This is the last gear in a climbing robot's wheel drive, running at 10 rpm.

Datum is the face of the spacer ring that it sits against on the axle. The axle is 25 mm with an 8 x 7 x 40 key centred at 21 mm, and a circlip holds the gear at 42. The driving gear has 19 teeth of module 2, 20 mm wide from the datum, its axis 72 mm away. A lip seal for a 40 mm shaft runs between 25 and 32 mm and must find its running surface on your part; outside it are rain and grit, inside grease.

Plan for 40 N m all day, 95 rated and 150 at peak. The wall is 80 mm from the axis. Eight a year.

Centres of 72 mm and 19 teeth leave 2 x 72 / 2 - 19 = 53 teeth. The tip circle is 110 mm, which keeps 25 mm to the wall for a guard and its clearance.

The teeth decide the material. At 150 N m they carry 150 / 0.053 = 2,830 N, and I estimate about 1,100 MPa of contact stress over the 20 mm face. Soft steel would pit, so C45 is turned, broached and hobbed, and ring coils then harden only the teeth, to 54 HRC, and the seal's track on the hub, to 55. The bore stays soft and true.

A hub carries the gear on to 42 mm, where the circlip sits. That gives the 40 mm key its full length: 12,000 / (3 x 32) = 125 MPa at peak. With grit at the lip, a soft hub would soon be grooved. The seal's track, from 24 to 33 mm, is therefore hardened 1 mm deep and plunge-ground to 39.98 mm, so the seal runs directly on it and no sleeve is needed. Over the keyway's corners, 3.7 mm of wall remain there.

The seal is pushed on over the hub's end, where a plain 0.5 mm chamfer, down to 39 mm, could fold the lip. The last 4 mm therefore taper down to 37 mm, smooth and free of burrs; that leaves 2.2 mm of wall at the very end, beyond the key's straight sides. The keyway also runs right through under the seal, with 0.3 mm free over the key, and left empty it would let rain reach the grease. Bore and keyway are therefore filled with non-setting sealant as the gear goes onto the axle. The key drives the surplus out at the hub's end, where it is wiped off before the circlip goes on.

The model, in build123d:

```python
"""Wheel gear."""

import math
from functools import cache
from build123d import *

EDGE = 0.5  # lead-in of bores, spigots and shaft ends
SLIP = 0.02  # off a shaft that is pushed in by hand
KEYS = {10: (3, 3, 1.8), 14: (5, 5, 3), 15: (5, 5, 3), 25: (8, 7, 4)}  # DIN 6885: width, height, depth in the shaft
KEY_ROOM = 0.3  # over a key's back
PRESSURE_ANGLE, BACKLASH = 20, 0.1
THROUGH = 400
AXLE_D = 25
GEAR_MODULE = 2
DRIVE_TEETH = (53, 23)
DRIVE_FACE, DRIVE_HUB_LENGTH = 20, 42
COLUMN_SEAL_D = 40
SEAL_LEAD = (4, 37)  # taper on the hub's end that spreads the seal's lip: length, and diameter at the tip
Z = Vector(0, 0, 1)
DOWN = (Align.CENTER, Align.CENTER, Align.MAX)
BOTH = (-1, 1)


def polar(radius, degrees):
    return radius * math.cos(math.radians(degrees)), radius * math.sin(math.radians(degrees))


def facing(points, out):
    return [Plane(point, z_dir=out).location for point in points]


def drill(points, out, d, depth=THROUGH):
    """Holes into the face that looks toward out."""
    with Locations(*facing(points, out)):
        Cylinder(d / 2, depth, align=DOWN, mode=Mode.SUBTRACT)


def seat(points, out, d, depth=THROUGH):
    """A bore that fits, with its lead-in."""
    drill(points, out, d, depth)
    with Locations(*facing(points, out)):
        Cone(d / 2, d / 2 + EDGE, EDGE, align=DOWN, mode=Mode.SUBTRACT)


def keyway_reach(d):
    _, height, sunk = KEYS[d]
    return d / 2 + height - sunk + KEY_ROOM


def hub_keyway(d):
    Box(keyway_reach(d), KEYS[d][0], THROUGH, align=(Align.MIN, Align.CENTER, Align.CENTER), mode=Mode.SUBTRACT)


def half_section(*points):
    """Section of a turned piece through (radius, z). Outer corners are broken by EDGE, or by a third number."""
    turn = lambda a, b, c: (b - a).cross(c - b).Z
    spots = [Vector(*p[:2]) for p in points]
    sense = sum(turn(Vector(), a, b) for a, b in zip(spots, spots[1:] + spots[:1]))
    outline = []
    for k, point in enumerate(points):
        a, b, c = spots[k - 1], spots[k], spots[(k + 1) % len(spots)]
        size = point[2] if len(point) > 2 else EDGE
        broken = size and b.X > 0 and turn(a, b, c) * sense > 0
        outline += [b + (a - b).normalized() * size, b + (c - b).normalized() * size] if broken else [b]
    with BuildSketch(Plane.XZ) as section:
        Polygon(*[(p.X, p.Y) for p in outline], align=None)
    return section.sketch


def gear_outline(module, count, z):
    """Involute teeth, one of them on +x."""
    alpha, pitch = math.radians(PRESSURE_ANGLE), module * count / 2
    base, tip, root = pitch * math.cos(alpha), pitch + module, pitch - 1.25 * module
    involute = lambda angle: math.tan(angle) - angle
    half = lambda r: math.degrees((math.pi * module / 2 - BACKLASH) / (2 * pitch) + involute(alpha) - involute(math.acos(min(base / r, 1))))
    radii = [root] * (root < base) + [max(root, base), pitch, tip]
    with BuildSketch(Plane.XY.offset(z)) as outline:
        with BuildLine():
            for k in range(count):
                middle = 360 * k / count
                rising, falling = ([polar(r, middle + side * half(r)) for r in radii] for side in BOTH)
                for flank in (rising, falling):
                    ThreePointArc(flank[-3:])
                    if root < base:
                        Line(flank[:2])
                Line(rising[-1], falling[-1])
                Line(falling[0], polar(root, middle + 360 / count - half(root)))
        make_face()
    return outline.sketch


def keyed_gear(module, count, face, hub, length, bore):
    """A spur gear with its teeth from z = 0 to face, and its hub on to length, tapered at the end for a lip seal."""
    with BuildPart() as gear:
        extrude(gear_outline(module, count, 0), face)
        if length > face:
            revolve(half_section((0, face), (hub / 2, face, 0), (hub / 2, length - SEAL_LEAD[0], 0), (SEAL_LEAD[1] / 2, length, 0), (0, length)))
        seat([(0, 0, length)], Z, bore)
        seat([(0, 0, 0)], -Z, bore, 1)
        hub_keyway(bore)  # open under the seal: filled with non-setting sealant, like the bore, as the gear goes on
    return gear.part


@cache
def make_wheel_gear():
    return keyed_gear(GEAR_MODULE, DRIVE_TEETH[0], DRIVE_FACE, COLUMN_SEAL_D - SLIP, DRIVE_HUB_LENGTH, AXLE_D)


result = make_wheel_gear()
```
